A glass tube, 21.6 mm in diameter, is carried inside a turning steel hub and must never touch the steel. One sleeve sits in each end of the hub; both ends should use the same part, so 6,000 are needed a year.

From the hub's end face: the seat is 24 mm in diameter and 10.5 mm deep, and the hub's nose is 27 mm outside. A nut with a 27.8 mm inner diameter must pass over it. At the front end the tube has a shoulder, a cone of 30° to the axis that begins 0.5 mm outside the face, with a 4 mm radius at its foot. The sleeve there stops the tube. It carries 50 N sideways and 37 N along the axis at up to 300 rpm, while tube and sleeve turn together. Hot solvent vapour warms the glass, and the user pulls the tube out for cleaning.

Glass wants a softer seat that keeps its size when warm. PTFE would creep under a steady load, so the sleeve is PEEK, turned from tube with seat and bore in one set-up to keep them concentric.

The body is 24.06 mm for a press fit in the 24 mm seat, with a tapered lead-in, and 10 mm long so that it never bottoms. Its bore is 21.76 mm as turned: 0.08 mm all round the glass. The wall is thin, so the press fit closes the bore by about its own 0.06 mm, to 21.70 mm, which leaves 0.05 mm all round. The sideways load gives only about 50 / (21.6 x 8.3) = 0.3 MPa.

A 3.5 mm flange covers the hub's end. It is 27 mm across, so the nut passes. Its mouth has the shoulder's own 30° cone, and below that a slimmer cone clears the radius at the shoulder's foot, so the glass seats on the cone and not on an edge.

The model, in CadQuery:

```python
"""Hub sleeve. Centres the vapour tube; the tube's shoulder seats in the mouth of the front one."""

from math import radians, tan
import cadquery as cq

HUB_END = 86
NOSE_D = 27
SLEEVE_D = 24
SLEEVE_L = 10
SLEEVE_FLANGE = 3.5
SLEEVE_PLAY = 0.08
TUBE_R = 10.8
SHOULDER, SHOULDER_Z = 30, 86.5

SLEEVE_OUTSIDE = [(NOSE_D / 2, SLEEVE_FLANGE), (NOSE_D / 2, 0), (SLEEVE_D / 2 + 0.03, 0), (SLEEVE_D / 2 + 0.03, 1 - SLEEVE_L), (SLEEVE_D / 2 - 0.3, -SLEEVE_L)]
SLEEVE_INSIDE = [*((TUBE_R + (z - SHOULDER_Z) * tan(radians(SHOULDER)), z - HUB_END) for z in (HUB_END + SLEEVE_FLANGE, SHOULDER_Z + 1.2)),
                 (TUBE_R + SLEEVE_PLAY, SHOULDER_Z - 1.2 - HUB_END), (TUBE_R + SLEEVE_PLAY, 1 - SLEEVE_L), (TUBE_R + 0.4, -SLEEVE_L)]

sleeve = (
    cq.Workplane("XZ")
    .polyline(SLEEVE_OUTSIDE + SLEEVE_INSIDE[::-1])
    .close()
    .revolve(360, (0, 0, 0), (0, 1, 0))
)

result = sleeve
```
